Design the right half of a helicopter's streamlined cover. The left half meets it at the middle plane, and straps bonded inside across the seam join the two. Perforated aluminium panels, bonded inside, guard the vents.

Datum: the ground under the mast. x to the right, y aft, z up, in mm.

- Fixing posts end at (143.5, 139, 421) and (24, −288, 223.5), each with an M3 thread and a rubber grommet for a 9 mm hole.
- The cover slides on from the front, past a mast and linkage about 85 wide.
- Inside, the engine's spark plug reaches y = −319. The hot silencer reaches x = 109 at y = −239, z = 464. The fuel tank reaches x = 119.
- The front landing leg, at y = −120, passes out under the cover's lower edge. Its cross beam reaches x = 135 at z = 301, and the leg x = 139 at z = 245.
- The starter's handle, at y = −265, z = 549, is pulled from above.
- A camera turret turns below z = 290 between y = −232 and −106.
- Engine and silencer need cooling air.
- Rain, sun and rotor wash.

30 a year. The shop can't lay up laminates.

A large, thin, doubly curved shell at 30 a year suits vacuum forming over one simple form. ASA stands sunlight, and the half is painted afterwards. Split at the middle plane, the shape narrows steadily outward, so it leaves the form sideways without undercuts.

The wall is 1.3 mm. The nose lies about 525 mm ahead of the mast, and the flank bulges to about 155 mm, which keeps the skin away from the silencer. ASA softens near 95 °C, so a large vent opening is routed right beside the silencer, with another behind it and half of one on the nose.

Half of a top hatch lies over the starter's handle. The back is cut off at a slant, and a slot 52 mm wide on this side runs forward to the mast, so the cover can slide on. The belly ends at y = −262, ahead of the turret. Two 9 mm holes take the grommets.

The part in build123d (millimetres):

```python
"""Canopy right. Here x points to the left, so this half lies at negative x; y, z and the origin are as in the brief."""

import math
from functools import cache
from build123d import *

CANOPY_WALL, CANOPY_SEAM = 1.3, 0.16
CANOPY_END = 285
CANOPY_LINES = [
    (212, -150, 14, 3.7, 0), (217, -262, 62, 3.7, 2), (221, -339, 105, 3.7, 4), (224, -401, 139, 3.2, 6),
    (250, -462, 153, 2.3, 8), (279, -531, 155, 1.7, 12), (298, -529, 156, 1.6, 14), (364, -494, 156, 2.0, 18),
    (440, -446, 153, 2.8, 20), (506, -376, 141, 3.4, 20), (553, -292, 121, 3.5, 16), (572, -200, 97, 3.3, 8),
    (584, -94, 70, 2.4, -4), (592, -82, 66, 2.3, -4), (614, -80, 64, 2.3, -4), (623, -67, 53, 2.3, -4),
    (625, -48, 34, 2.3, -4), (627, -28, 14, 2.3, 0)]
CANOPY_TRIM = [(-262, 200, 0), (-262, 231, 11), (-140, 244, 400), (-40, 247, 24), (-2, 320, 90), (135, 398, 300),
               (276, 523, 26), (200, 573, 200), (22, 630, 11), (22, 650, 0)]
SIDE_WINDOW = [(-136, 547, 24), (-228, 556, 160), (-292, 524, 150), (-368, 449, 400), (-427, 373, 30), (-418, 340, 16),
               (-118, 332, 42), (-72, 398, 40), (-118, 484, 200)]
REAR_WINDOW = [(-78, 572, 34), (110, 575, 400), (190, 562, 60), (222, 532, 14), (120, 460, 260), (-42, 441, 36), (-70, 520, 130)]
ROOF_TILT = 30  # the openings on top are cut from ahead and above; their corners: across, up the slope
NOSE_WINDOW = [(0, -262, 14), (40, -185, 200), (68, -66, 34), (42, -39, 30), (-42, -39, 30), (-68, -66, 34), (-40, -185, 200)]
TOP_HATCH = [(38, -4, 32), (44, 104, 90), (73, 150, 18), (48, 186, 36), (-48, 186, 36), (-73, 150, 18), (-44, 104, 90), (-38, -4, 32)]
MAST_SLOT = [(52, 251, 50), (52, 385, 8), (-52, 385, 8), (-52, 251, 50)]
SIDE_POST = (139, 421)  # station, height
BELLY_POST = (24, -288)  # across, station
GROMMET_HOLE = 9


def outline(corners):
    """A face on XY from corners (x, y) or (x, y, radius)."""
    spots, arcs = [Vector(c[0], c[1]) for c in corners], []
    for k, corner in enumerate(corners):
        here, radius = spots[k], corner[2] if len(corner) > 2 else 0
        back, on = (spots[k - 1] - here).normalized(), (spots[(k + 1) % len(spots)] - here).normalized()
        half = math.radians(back.get_angle(on)) / 2
        reach = radius / math.tan(half)
        arcs.append([here + back * reach, here + (back + on).normalized() * (radius / math.sin(half) - radius), here + on * reach] if radius else [here])
    edges = []
    for arc, after in zip(arcs, arcs[1:] + arcs[:1]):
        if len(arc) == 3:
            edges.append(Edge.make_three_point_arc(*arc))
        if (after[0] - arc[-1]).length > 1e-6:
            edges.append(Edge.make_line(arc[-1], after[0]))
    face = Face(Wire(edges))
    return face if face.normal_at().Z > 0 else -face


def drill(plane, spots, d, depth):
    """Flat-bottomed holes at spots of the plane, into the piece being built."""
    with Locations(plane), Locations(*spots):
        Cylinder(d / 2, depth, align=(Align.CENTER, Align.CENTER, Align.MAX), mode=Mode.SUBTRACT)


ROOF_VIEW = Plane.XY.rotated((ROOF_TILT, 0, 0))


def waterline(v):
    """The fair curve that the rows of CANOPY_LINES pull on, at row number v."""
    rows = CANOPY_LINES
    rows = [[2 * a - b for a, b in zip(rows[0], rows[1])], *rows, [2 * a - b for a, b in zip(rows[-1], rows[-2])]]
    k = max(0, min(int(v), len(rows) - 4))
    t = v - k
    pull = ((1 - t) ** 3, 3 * t ** 3 - 6 * t * t + 4, -3 * t ** 3 + 3 * t * t + 3 * t + 1, t ** 3)
    return [sum(p * row[i] for p, row in zip(pull, rows[k:k + 4])) / 6 for i in range(5)]


def skin_point(v, s, inset=0.0):
    """A point of waterline v; s runs from -1 (right, aft) through 0 (nose) to 1. inset: depth under the outer skin."""
    if inset:
        return skin_point(v, s) - skin_normal(v, s) * inset
    z, nose, half, full, taper = waterline(v)
    y = nose + (CANOPY_END - nose) * s * s
    x = half * math.sqrt(1 - max(y / nose, 0) ** full) - taper * (max(y, 0) / CANOPY_END) ** 2
    return Vector(math.copysign(x, s), y, z)


def skin_normal(v, s, step=0.001):
    return (skin_point(v, s + step) - skin_point(v, s - step)).cross(skin_point(v + step, s) - skin_point(v - step, s)).normalized()


@cache
def pod(inset):
    """The solid inside the skin, lofted through its waterlines."""
    count, sections = 3 * (len(CANOPY_LINES) - 1), []
    for k in range(count + 1):
        points = [skin_point(k / 3, i / 14, inset) for i in range(-14, 15)]
        if k in (0, count):
            points = [Vector(p.X, p.Y, points[14].Z) for p in points]
        sections.append(Wire([Edge.make_spline(points, parameters=list(range(29))), Edge.make_line(points[-1], points[0])]))
    return Solid.make_loft(sections)


@cache
def make_canopy_right():
    with BuildPart() as half:
        extrude(Plane.YZ.offset(-CANOPY_SEAM / 2) * outline([*CANOPY_TRIM, (-560, 650, 0), (-560, 200, 0)]), amount=200, dir=(-1, 0, 0))
        add(pod(0), mode=Mode.INTERSECT)
        add(pod(CANOPY_WALL), mode=Mode.SUBTRACT)
        for window in (SIDE_WINDOW, REAR_WINDOW):
            extrude(Plane.YZ * outline(window), amount=200, dir=(-1, 0, 0), mode=Mode.SUBTRACT)
        for opening in (NOSE_WINDOW, TOP_HATCH, MAST_SLOT):
            extrude(ROOF_VIEW.offset(490) * outline(opening), amount=150, mode=Mode.SUBTRACT)
        drill(Plane.YZ, [SIDE_POST], GROMMET_HOLE, 200)
        drill(Plane.XY.offset(240), [(-BELLY_POST[0], BELLY_POST[1])], GROMMET_HOLE, 40)
    return half.part


result = make_canopy_right()
```
